Design the soft, pale grey covering for the side-wall linings of a jewelry compartment, two to a box and 40,000 a year. It goes on a card 178.7 mm long, 49 mm high and 1 mm thick, which stands on the soft floor between two other linings 179 mm apart, with 50.5 mm from floor to rim. The card is held 0.5 mm off the wall by a strip of foam tape from 2 to 27 mm above its lower edge; on the left wall a ribbon 10 mm wide and 0.2 mm thick also passes over the top, with its tail glued to the wall behind the lining, down to 20 mm below the top, and fingers and jewelry brush the face and top edge, where no raw edge may show.

Jewelry touches the face and fingers touch the top, so one piece of 0.5 mm velvet covers both. It starts at the card's lower edge, rises over the face, turns over the top and ends in a 15 mm hem down the back. The finished height is 50 mm, which stays 0.5 mm under the rim.

The hem ends 35 mm above the floor, 8 mm clear of the foam tape. Velvet and tape are equally thick, so the card stands parallel to the wall instead of leaning. On the left wall the ribbon's tail presses 0.2 mm into the hem; if the pile does not give way, the card leans out from the tape's upper edge, 8 mm below the hem and 23 mm below the top, and the top there stands about 0.2 x 23 / 8 = 0.6 mm further out.

The blank is a plain rectangle, about 65 x 178.7 mm: 49 mm of face, 2.4 mm round the top and 14 mm straight down the back. It is cut on a steel-rule die, then folded and glued. The ends are cut square and not hemmed, because they close against the neighbouring linings.

The model, in CadQuery:

```python
"""Side velvet."""

import cadquery as cq

DEPTH = 195
WALL, PANEL = 6, 3  # stock MDF sheets
FIT = 0.3  # room for glue
IN_D = DEPTH - 2 * WALL
CASE_H, BAY_H = 111, 56
FRONT_H = CASE_H - BAY_H
VELVET, CARD, HEM = 0.5, 1, 15
FLOOR_LINER_T, LINER_T = CARD + VELVET, CARD + 2 * VELVET
LINER_DROP = 0.5  # under the rims
LINER_H = FRONT_H - PANEL - FLOOR_LINER_T - LINER_DROP
LINED_D = IN_D - 2 * LINER_T

length = LINED_D - FIT
fold_height = LINER_H - CARD / 2 - VELVET

result = (
    cq.Workplane("YZ")
    .workplane(offset=-length / 2)
    .moveTo(-LINER_T / 2, 0)  # open below
    .lineTo(-LINER_T / 2, fold_height)
    .threePointArc((0, LINER_H), (LINER_T / 2, fold_height))
    .lineTo(LINER_T / 2, LINER_H - HEM)  # end of the hem
    .lineTo(CARD / 2, LINER_H - HEM)
    .lineTo(CARD / 2, fold_height)
    .threePointArc((0, fold_height + CARD / 2), (-CARD / 2, fold_height))
    .lineTo(-CARD / 2, 0)
    .close()
    .extrude(length)
)
```
